- Housing for three push buttons on the back of a robot's mast, 800 mm above the floor.
- Datum: the mast's flat back, its middle line, and the top of the lid that carries the buttons.
- Lid: 3 mm thick, supplied with its buttons. They sit at x 73 (stop), 28 and −7, all 37 mm from the mast, and reach 15 mm below the datum. The lid is held by four M4 screws from above.
- Mast: flat to x ±58. It has M4 rivet nuts at x −15 and 45, 25 and 47 mm below the datum, with heads 0.8 mm proud. The leads enter at x 21, 36 mm below.
- The stop stands out beside the mast, to be struck from either end; allow 100 N on it.
- White, indoors, 50 a year.

With fifty a year and an outline that leans out to one side, a printed shell is the simplest answer. It is white PA12 with 3 mm walls, sintered from powder.

The shell is open at the top, where the lid closes it, and at the back, where the mast does. Leads thus pass straight from the buttons into the mast. Its back edge keeps within the mast's flat, from x −42 to 58. From there the wall slants out to x 97 to enclose the stop.

Four 13 mm columns run through the shell to the mast, ending 0.8 mm short to clear the rivet nuts' heads. Each screw sits deep in its column and grips only 4 mm of nylon, so a short M4 × 12 will do. Four bosses under the lid take brass inserts.

A 100 N blow, 37 mm from the mast, pulls about 56 N on each upper screw.

The model, in build123d:

```python
"""Button console."""

from build123d import *

UP = (0, 0, 1)
RIGHT = (1, 0, 0)
FORE = (0, 1, 0)
HANGING = (Align.CENTER, Align.CENTER, Align.MAX)


def four(x, y, about=(0, 0)):
    """The corners of a rectangle, anticlockwise from +x +y."""
    return [(about[0] + i * x, about[1] + j * y) for i, j in ((1, 1), (-1, 1), (-1, -1), (1, -1))]


CLEARANCE = {3: 3.4, 4: 4.5, 5: 5.5, 6: 6.6}
INSERT_HOLE, INSERT_DEPTH = 5, 8  # brass inserts M4 x 6
CONSOLE = 58
CONSOLE_WALL = 3
CONSOLE_ROUND = 6
CONSOLE_PLAN = [(-42, 0), (58, 0), (97, 30), (97, 58), (-26, 58)]
CONSOLE_SCREWS, CONSOLE_BOSS, CONSOLE_COUNTERBORE, CONSOLE_GRIP = four(30, 11, (15, -36)), 13, 8.5, 4
LID, LID_BOSS, LID_SCREWS = 3, (10, 12), [(-33, 7), (55, 7), (90, 51), (10.5, 51)]  # the buttons are fitted to the lid on the bench
RIVET_NUT_HEAD = (9, 0.8)


def at(x, y, z, facing=UP, across=None):
    """A place whose z axis points the given way."""
    return Plane((x, y, z), x_dir=across or (FORE if facing[0] else RIGHT), z_dir=facing).location


def blind_hole(d, depth):
    Cylinder(d / 2, depth, align=HANGING, mode=Mode.SUBTRACT)


def console_plan():
    with BuildSketch(Plane.XY.offset(-LID)) as plan:
        Polygon(*CONSOLE_PLAN, align=None)
        fillet([v for v in plan.vertices() if v.Y > 0], CONSOLE_ROUND)
    return plan.sketch


with BuildPart() as console:
    extrude(console_plan(), LID - CONSOLE)
    offset(amount=-CONSOLE_WALL, openings=[console.faces().sort_by(Axis.Y)[0], console.faces().sort_by(Axis.Z)[-1]], kind=Kind.INTERSECTION)
    depth = CONSOLE_PLAN[-1][1]
    with Locations(*(at(x, depth, z, FORE) for x, z in CONSOLE_SCREWS)):
        Cylinder(CONSOLE_BOSS / 2, depth - RIVET_NUT_HEAD[1], align=HANGING)
        CounterBoreHole(CLEARANCE[4] / 2, CONSOLE_COUNTERBORE / 2, depth - RIVET_NUT_HEAD[1] - CONSOLE_GRIP)
    with Locations(*(at(x, y, -LID) for x, y in LID_SCREWS)):
        Cylinder(LID_BOSS[0] / 2, LID_BOSS[1], align=HANGING)
        blind_hole(INSERT_HOLE, INSERT_DEPTH)

result = console.part
```
